This is the upper covering of an aircraft's centre wing. It closes the box that resists the wing's twist, and takes an air load of about 570 Pa at 3 g.

The section has a chord of 446 mm, a flat underside and 13.5% thickness. Measure x aft from the leading edge and y from the centre. A nose strip has its shoulder at x 5.4. The spar's cap lies at x 110 to 142, stiffening strips at 218 and 308, and the rear spar at 382. The next wing's skin begins at y ±524.4. A fairing fills the front middle back to x 65.5 and out to y ±119.7. Wing bolts with 12 mm washers go in from above at x 90 and 290, y ±60. At the trailing edge it is glued to the lower skin, which is 0.8 mm thick.

It will be painted and used outdoors. We need 100 a year.

Twist puts the skin in shear, so I choose 0.8 mm birch plywood with its grain at 45°, where plywood is stiffest in shear. Behind the spar, the widest strip without support is about 83 mm, between the two stiffeners.

The blank is laser-cut flat with all its openings, then steamed and bent over a form. It curves one way only, since the section is constant along the span, so it needs no darts or joints.

It ends 6.6 mm short of the section's point. There the wing is 1.7 mm thick, which is two skins and the glue between them. At each end it stops at y 523.6, for a 0.8 mm gap to the next wing.

The front notch runs to x 66 and y ±120, so the fairing drops in with 0.3 to 0.5 mm to spare. Four 13 mm holes let the bolts and their washers through, and can be plugged afterwards.

The model, in FreeCAD:

```python
"""Centre upper skin. X runs aft with the leading edge at x 770, and Z up with the wing's flat underside at z 516."""

import FreeCAD as App
import Part
from FreeCAD import Vector

SIDES = (1, -1)  # starboard, port
GLUE = 0.1  # bond line
WING_TOP = (((0, .029), (0, .073), (.11, .135), (.3, .135), (.48, .135), (.688, .081), (1, 0)), (3, 2, 1))
CENTRE_SKIN = 0.8
NOSE_PART = 0.012
EDGE_CUT = 8.3  # the trailing edge ends so many skin thicknesses short of its point
ROOT_CHORD = 446
WING_X = 770
WING_Z = 516
JOINT_Y = 524
JOINT_GAP = 0.8
NOTCH_X, NOTCH_Y, NOTCH_R = 836, 120, 5.5  # the fairing fills this notch in the leading edge
POSTS_X = (860, 1060)
POST_Y = 60
BOLT_PORT = 13
WING_BOLTS = [(x, side * POST_Y) for x in POSTS_X for side in SIDES]


def side_curves(y, wall=0, end=1.0):
    """The top of the section at y, `wall` inside the skin, from the leading edge to `end` of the chord."""
    points, degrees = WING_TOP
    (u0, v0), (u1, v1) = points[-2:]
    points = (*points[:-1], (end, v0 + (v1 - v0) * (end - u0) / (u1 - u0)))
    poles = [Vector(WING_X + u * ROOT_CHORD, y, WING_Z + v * ROOT_CHORD) for u, v in points]
    ways = [(b - a).normalize() for a, b in zip(poles, poles[1:])]
    inward = [Vector(d.z, 0, -d.x) for d in ways]
    poles = [p + (a + b) * (wall / (1 + a.dot(b)))
             for p, a, b in zip(poles, inward[:1] + inward, inward + inward[-1:])]
    curves = []
    start = 0
    for degree in degrees:
        run = poles[start:start + degree + 1]
        if degree == 1:
            curve = Part.LineSegment(*run)
        else:
            curve = Part.BezierCurve()
            curve.setPoles(run)
        curves.append(curve)
        start += degree
    return curves


def crossing(curves, x):
    """The point where a chain of curves that runs aft reaches x."""
    curve = next((c for c in curves if c.value(c.LastParameter).x >= x), curves[-1])
    low, high = curve.FirstParameter, curve.LastParameter
    for _ in range(40):
        mid = (low + high) / 2
        if curve.value(mid).x < x:
            low = mid
        else:
            high = mid
    return curve.value(low)


def skin_edges(y, to_x, wall):
    """A line `wall` deep in the skin, from the leading edge strip's shoulder to to_x, with its two ends."""
    shoulder = crossing(side_curves(y), WING_X + NOSE_PART * ROOT_CHORD + GLUE)
    nose, *rest = side_curves(y, wall, (to_x - WING_X) / ROOT_CHORD)
    first = nose.parameter(shoulder)
    edges = [nose.toShape(first, nose.LastParameter), *(c.toShape() for c in rest)]
    return edges, nose.value(first), rest[-1].value(rest[-1].LastParameter)


def skin_body(y0, y1, to_x):
    """The upper skin between two stations."""
    outer, outer_start, outer_end = skin_edges(y0, to_x, 0)
    inner, inner_start, inner_end = skin_edges(y0, to_x, CENTRE_SKIN)
    wire = Part.Wire([
        *outer,
        Part.makeLine(outer_end, inner_end),
        *inner[::-1],
        Part.makeLine(inner_start, outer_start),
    ])
    return Part.Face(wire).extrude(Vector(0, y1 - y0, 0))


def notch():
    """The notch in the leading edge, with its two aft corners rounded."""
    box = Part.makeBox(NOTCH_X - WING_X + 60, 2 * NOTCH_Y, 140, Vector(WING_X - 60, -NOTCH_Y, WING_Z - 70))
    corners = [e for e in box.Edges
               if e.BoundBox.ZLength > 100 and abs(e.CenterOfMass.x - NOTCH_X) < 0.01]
    return box.makeFillet(NOTCH_R, corners)


def bolt_port(x, y):
    """A wing bolt's port, square to the skin's upper side."""
    curves = side_curves(y)
    a, b, c = (crossing(curves, x + step) for step in (-1, 0, 1))
    normal = (c - a).cross(Vector(0, 1, 0)).normalize()
    return Part.makeCylinder(BOLT_PORT / 2, 140, b - normal * 70, normal)


edge_x = WING_X + ROOT_CHORD - EDGE_CUT * CENTRE_SKIN
skin = skin_body(-JOINT_Y + JOINT_GAP / 2, JOINT_Y - JOINT_GAP / 2, edge_x)
skin = skin.cut(notch())
for x, y in WING_BOLTS:
    skin = skin.cut(bolt_port(x, y))

result = skin
Part.show(result)
```
